- Lid of a gas-valve cabinet at the right front corner of a laser cutter's enclosure. It also closes the gap between the cabinet and the capping on the side wall.
- Positions: x from the machine's centre line, y from its front wall.
- Cabinet walls of 2 mm sheet end at a height of 2028. They run through (1190, 100), (1190, -450), (1420, -450), (1650, -220) and (1650, 100). The rear is open but for a 50 mm lip on the right.
- Behind y = 100 the machine's side wall carries on at x = 1650. It is 2028 high too, with a 40 mm flange turned inward along its top.
- The wall's capping starts at y = 290. It is 130 wide, ends at about x = 1650, and has its top at 2030.
- The lid's top should lie level with the capping.
- Load: dust, and a hand leaning on it.
- 40 a year.

The walls stop 2 mm below the capping's top, so a flat 2 mm sheet laid on them comes out level with it. That settles the thickness, and along the walls a fold would only stand in the way.

The outline follows the cabinet's outer faces, including the slanted corner. Behind the cabinet it narrows along a slant to 130 mm, the width of the capping, and ends at y = 288. The 2 mm gap lets the capping be fitted after the cabinet, without trimming.

All corners have a 4 mm radius, since people reach over this edge. Only the blunt corner between the two rear folds has none; its weld is ground smooth. The lower corners at the folds' free ends are drawn square, and are filed to the same radius before coating.

I use DC01 like the walls, laser-cut in one outline, folded at the rear and welded along their upper edges. Up to y = 100 the walls support it on both sides of a 460 mm span, and it stiffens them in turn. Lid and cabinet are then powder-coated together, so the seam is covered.

The slanted rear edge would be too weak as flat sheet. Together with the first 90 mm of the straight edge at y = 288, it is free over the 460 mm from the left wall's end to the side wall's flange. A hand leaning there with 200 N puts 200 x 460 / 4 = 23,000 N mm on a strip about 200 mm wide, which would make 172 MPa and a sag of 14 mm. DC01 can yield from 140 MPa, so the edge might stay bent. Both edges therefore have a 20 mm fold downward, and the two folds are welded together at their corner. With 50 mm of the lid beside it, the fold has a section modulus of about 220 mm³, which brings the stress to 23,000 / 220 = 105 MPa and the sag to about 0.5 mm.

The folds end 4 mm short of the left wall and of the side wall's flange, so the cabinet can be lowered into its place. At each of these ends a slot, 2 mm wide and 5 mm deep, parts the bend from the flat sheet. Less than 10 mm of flat sheet is left to bridge there. It takes at most 200 x 10 = 2000 N mm, which makes 60 MPa in a strip 50 mm wide.

CAD program (FreeCAD, mm):

```python
"""Cabinet roof."""

import FreeCAD as App
import Part
from FreeCAD import Vector

SKIN = 2
WALL_H = 2030
RIGHT_X = 1650
CAP_W = 130
GAS_CABINET = [(1190, 100), (1190, -450), (1420, -450), (1650, -220), (1650, 100), (1600, 100)]
CORNER = (RIGHT_X - CAP_W, 288)  # between the two free edges
OUTLINE = [*GAS_CABINET[:4], (RIGHT_X, 288), CORNER]
FOLD, BEND, SLOT = 20, 2, (2, 5)  # the folds' full depth, their inside radius, and the slots that part their bends from the flat sheet
SLANT = Vector(*CORNER, 0) - Vector(*GAS_CABINET[0], 0)
# Each free edge, with x along it and y outward; then its fold's start and end, and its slot's start
FOLDS = [(App.Placement(Vector(*GAS_CABINET[0], WALL_H), App.Rotation(Vector(1, 0, 0), SLANT)), 6, SLANT.Length, 4),
         (App.Placement(Vector(*CORNER, WALL_H), App.Rotation()), 0, 86, 86)]


def nearest_edge(shape, point):
    """The shape's edge nearest to the point."""
    vertex = Part.Vertex(point)
    return min(shape.Edges, key=lambda e: e.distToShape(vertex)[0])


points = [Vector(*p, WALL_H - SKIN) for p in OUTLINE]
part = Part.Face(Part.makePolygon(points + points[:1])).extrude(Vector(0, 0, SKIN))
part = part.makeFillet(4, [nearest_edge(part, Vector(*p, WALL_H - SKIN / 2)) for p in OUTLINE[:-1]])
for plane, start, end, slot in FOLDS:
    fold = Part.makeBox(end - start, SKIN, FOLD - SKIN, Vector(start, -SKIN, -FOLD))
    part = part.fuse(fold.transformed(plane.toMatrix())).removeSplitter()
    gap = Part.makeBox(SLOT[0], SLOT[1] + 1, FOLD + 1, Vector(slot, -SLOT[1], -FOLD))
    part = part.cut(gap.transformed(plane.toMatrix())).removeSplitter()
for depth, r in ((SKIN, BEND), (0, BEND + SKIN)):  # the bends' inside, then their outside
    part = part.makeFillet(r, [nearest_edge(part, plane.multVec(Vector((start + end) / 2, -depth, -depth))) for plane, start, end, _ in FOLDS])

result = part
Part.show(result)
```
